The video transmitter of a micro quadcopter is a circuit board that stands upright between two frame plates and carries the camera in front of it. Design its outline and holes. Heights are from the lower plate's top face, x from the centre line.

- Lower plate: 1.6 mm thick, with a slot 7.6 x 1.0 mm under the board.
- Upper plate: from 11.0 to 12.0 mm high. Two prongs begin at x = ±10.4, each with a slot 1.0 mm wide that reaches x = ±12.
- Camera board: 18.4 x 17.2 mm, parallel, 2.5 mm ahead. Two rows of three 0.4 mm square pins at 1.27 mm pitch join them: one upright at x = 8.1, height 7.3, and one level at x = 0, height 1.1.
- An antenna cable with a 2 mm braid is soldered on above the board, at x = 0.
- Two thin supply leads.
- Two brass eyelets, 2.3 mm across with a 4 mm flange, are soldered in at x = ±12, height 8.8.
- No brackets or screws; the camera must not tip in a crash.
- 10,000 a year.

Since brackets are ruled out, the board's own edge has to do the joinery. Glass-epoxy board, 0.8 mm thick, is routed to shape anyway, so the extra contour costs little.

The body matches the camera board at 18.4 x 17.2 mm. A tongue, 6.2 mm wide and 1.5 mm long, enters the lower slot and stays inside the 1.6 mm plate. On each side an ear, 4.4 mm across, has its top at 11.0 mm, so the upper plate's prongs lie on it and hold the board down. Beside it a key rises to 12.4 mm through the prong's slot and stops the board from tipping. The slots leave 0.2 mm of play on the board's thickness. Tongue and keys have 0.4 mm chamfers to find their slots, and inner corners are rounded by 0.55 mm, but for the blunt one under each ear, which is drawn sharp and takes the cutter's own radius.

A tab on top, 4.8 x 4 mm, gives the braid a place for solder clear of the body. The pins have 0.65 mm holes and the leads 0.7 mm. Each ear has a 2.4 mm hole for its eyelet.

The part in OpenSCAD (millimetres):

```openscad
/*
Transmitter board, seen from behind, so x runs opposite to the brief's.

The origin is the body's centre, 8.6 mm above the lower plate, on the face towards the camera.
*/

$fn = 96;
eps = 0.01;

SIDES = [-1, 1];
PLATE_Z = 6.2;
PLATE_T = 1.6;
DECK_Z = PLATE_Z + PLATE_T;
POST_L = 11;
TOP_Z = DECK_Z + POST_L;
WINDOW_R = 0.55;
LEAD_HOLE = 0.7;
CAMERA_W = 18.4;
CAMERA_H = 17.2;
CAMERA_T = 0.8;
LENS_Z = DECK_Z + CAMERA_H / 2;  // both boards stand on the lower plate
EAR_X = 12;
EAR_D = 4.4;
EAR_HOLE = 2.4;
EAR_NECK = 3;
EAR_Y = TOP_Z - LENS_Z - EAR_D / 2;  // the prongs lie on the ears
KEY_X = 11.2;
KEY_TOP = 3.8;  // the keys stand in the prongs' slots
TAB_W = 4.8;
TAB_H = 4;
TONGUE_W = 6.2;
TONGUE_H = 1.5;
TONGUE_LEAD = 0.4;
HEADER_PITCH = 1.27;
HEADER_HOLE = 0.65;
HEADERS = [[[8.1, -1.3], 90], [[0, -7.5], 0]];
SUPPLY_HOLES = [[0.9, -4.6], [-0.9, -4.6]];

neck = EAR_Y - EAR_NECK / 2;

// A closed outline from its half on +x.
function both_sides(points) = concat(
    points,
    [for (i = [len(points) - 1 : -1 : 0]) [-points[i][0], points[i][1]]]
);

// Rounds the inner corners.
module fillet_inner(r) {
    offset(r = -r) offset(delta = r) children();
}

module ears(d) {
    for (side = SIDES)
        translate([side * EAR_X, EAR_Y]) circle(d = d);
}

// Where the headers' pins pass the board, which faces aft.
module header_pins() {
    mirror([1, 0])
        for (header = HEADERS)
            translate(header[0]) rotate(header[1])
                for (k = [-1, 0, 1])
                    translate([k * HEADER_PITCH, 0]) circle(d = HEADER_HOLE);
}

module body() {
    square([CAMERA_W, CAMERA_H], center = true);
    polygon(both_sides([
        [KEY_X, neck],
        [KEY_X, KEY_TOP - TONGUE_LEAD],
        [KEY_X - TONGUE_LEAD, KEY_TOP]
    ]));
    translate([0, CAMERA_H / 2])
        square([TAB_W, 2 * TAB_H], center = true);
    polygon(both_sides([
        [TONGUE_W / 2, 0],
        [TONGUE_W / 2, -CAMERA_H / 2 - TONGUE_H + TONGUE_LEAD],
        [TONGUE_W / 2 - TONGUE_LEAD, -CAMERA_H / 2 - TONGUE_H]
    ]));
}

module outline() {
    fillet_inner(WINDOW_R) {
        body();
        // only above the neck: the ears' lower corners stay sharp
        intersection() {
            ears(EAR_D);
            translate([-EAR_X - EAR_D, neck])
                square([2 * (EAR_X + EAR_D), EAR_D]);
        }
    }
    ears(EAR_D);
}

linear_extrude(height = CAMERA_T)
    difference() {
        outline();
        ears(EAR_HOLE);
        header_pins();
        for (p = SUPPLY_HOLES)
            translate(p) circle(d = LEAD_HOLE);
    }
```
